Technicians remove this cover to reach the RF section of a rack-mounted 13.56 MHz generator. In use it closes the case from below and keeps the RF in.

In mm, length from the front panel's back, x from the middle:
- Case: 541 long, side walls 421 over their outer faces. Their lower edges lie 2.9 above the cover's inner face.
- M4 nuts in the walls at 70.5, 290.5 and 470.5, 13.5 above that face.
- M4 nuts in the end panels at 10.5 and 530.5, x ±60 and ±160.
- The 23 kg unit slides in over a rack shelf. Nothing near the front may catch the shelf's edge. At the rear, screw heads may stand out 3.1, level with the front panel's lower edge.
- It presses a safety switch's plunger at 170.5, x -201.5.
- It must not go on back to front.
- Its seams must conduct.
- Quantity: 600 a year.

Keeping RF in calls for overlapping metal, so the cover is a shallow U whose 24 mm skirts lap the side walls by nearly 20 mm. It is laser cut and bent from 1.5 mm 5052 aluminium and chromated, so that the laps conduct. The skirt screws are at most 220 mm apart, a hundredth of the 22 m wavelength.

Bends scatter, so the skirts have 0.25 mm of play on each side of the case and the M4 screws pass through 5 mm holes. The middle skirt hole lies 20 mm off centre. Back to front, it would miss its nut by 40 mm.

The four front holes are countersunk to 7 mm for small flush heads, because domed ones would catch the shelf's edge. This takes 1 mm of the 1.5 mm sheet; a standard 9 mm head would need 2 mm. The rear holes are plain, for domed heads 3.1 mm high.

CAD program (CadQuery, mm):

```python
"""Bottom cover.

The origin is the middle of the outer face, the underside; the inner face is at z = 1.5.
The front is toward -y: the front panel's back is at y = -270.5.
"""

import cadquery as cq

PANEL_T = 4
BODY_W = 424.5
DEPTH = 545
COVER_T = 1.5
BEND_R = 2
FLANGE = 21
SKIRT = 24
BODY_L = DEPTH - PANEL_T
COVER_HOLE = 5
SKIRT_SCREW_DROP = 15
FLOOR_SCREW_X, FLOOR_HEAD = (-160, -60, 60, 160), 7  # the front heads lie flush and pass a shelf's edge
SKIRT_SCREW_Y = (-200, 20, 200)  # uneven, so that a cover goes on one way only
END_ROWS = (-(BODY_L - FLANGE) / 2, (BODY_L - FLANGE) / 2)

FLOOR_HOLES, GLIDE_HOLES = ([(x, y) for x in FLOOR_SCREW_X] for y in END_ROWS)  # the domed rear heads are level with the panel's edge
UNDERSIDE = cq.Plane(origin=(0, 0, 0), xDir=(-1, 0, 0), normal=(0, 0, -1))


def channel(width, leg, length, t):
    """Sheet bent to a U that opens toward +z and runs along y."""
    inside = (
        cq.Workplane("XY", origin=(0, 0, t))
        .box(width - 2 * t, length, leg, centered=(True, True, False))
        .edges("|Y and <Z")
        .fillet(BEND_R)
    )
    return (
        cq.Workplane("XY")
        .box(width, length, leg, centered=(True, True, False))
        .edges("|Y and <Z")
        .fillet(BEND_R + t)
        .cut(inside)
    )


def cover():
    return (
        channel(BODY_W, SKIRT, BODY_L, COVER_T)
        .copyWorkplane(cq.Workplane("YZ", origin=(BODY_W / 2, 0, 0)))
        .pushPoints([(y, SKIRT_SCREW_DROP) for y in SKIRT_SCREW_Y])
        .hole(COVER_HOLE)
    )


result = (
    cover()
    .copyWorkplane(cq.Workplane("XY", origin=(0, 0, COVER_T)))
    .pushPoints(GLIDE_HOLES)
    .hole(COVER_HOLE)
    .copyWorkplane(cq.Workplane(UNDERSIDE))
    .pushPoints(FLOOR_HOLES)
    .cskHole(COVER_HOLE, FLOOR_HEAD, 90)
)
```
